Leads in a driverless carrier have to pass over a wheel motor that moves with its suspension, and something must keep them off it. The motor's top reaches 151 mm above the ground at full swing. Beside it stands a steel chassis wall, whose flat top edge is at 181 mm for 70 mm either side of the wheel axle. The support may join the wall's inner face above 156 mm, where the motor's opening ends.

About a dozen leads of 3 to 9 mm run along the wall; counted as squares they fill some 350 mm². They are laid in from above and must not shift as the carrier shakes. Space extends 65 mm inward from the wall. We build 1,000 of these places a year.

An open channel lets the fitter lay a finished harness in from above, with its plugs already on. I fold it from 1.52 mm DC01 sheet and weld one side to the steel wall, so it needs no screws over the motor.

The channel is 56 mm wide and 18 mm high outside, which leaves about 53 × 16.5 mm inside, or 870 mm². The leads fill some 40% of that, so there is room for them to cross. With its underside at 157 mm it clears the motor's highest position by 6 mm, and its rim at 175 mm stays below the wall's top.

It is 130 mm long, within the wall's 140 mm flat. Three pairs of 5 mm holes in the bottom, 50 mm apart along the run, take cable ties. Both bends have an inside radius of one sheet thickness.

The model, in CadQuery:

```python
"""Cable duct.

y points up from the duct's underside, which lies 157 mm above the ground; z runs forward along the wall from the wheel axle, and x across from the duct's middle.
"""

import cadquery as cq

SIDES = (1, -1)


def both(*points):
    """Each point and its twin across the centre line."""
    return [(s * x, y) for s in SIDES for x, y in points]


SKIN_T = 1.52
DUCT_W = 56
DUCT_H = 18
DUCT_Y = (-66, 64)
TIE_HOLE_D = 5


def trough(width, floor, radius):
    """A block along the duct, standing on the floor height, with its two lower edges rounded."""
    return (
        cq.Workplane("XY", origin=(0, floor, DUCT_Y[0]))
        .box(width, DUCT_H, DUCT_Y[1] - DUCT_Y[0], centered=(True, False, False))
        .edges("|Z and <Y")
        .fillet(radius)
    )


# bent to an inside radius of one thickness
duct = trough(DUCT_W, 0, 2 * SKIN_T).cut(trough(DUCT_W - 2 * SKIN_T, SKIN_T, SKIN_T))

tie_holes = (
    cq.Workplane("XZ")
    .pushPoints(both(*[(10, y) for y in range(DUCT_Y[0] + 15, DUCT_Y[1], 50)]))
    .circle(TIE_HOLE_D / 2)
    .extrude(DUCT_H, both=True)
)

result = duct.cut(tie_holes)
```
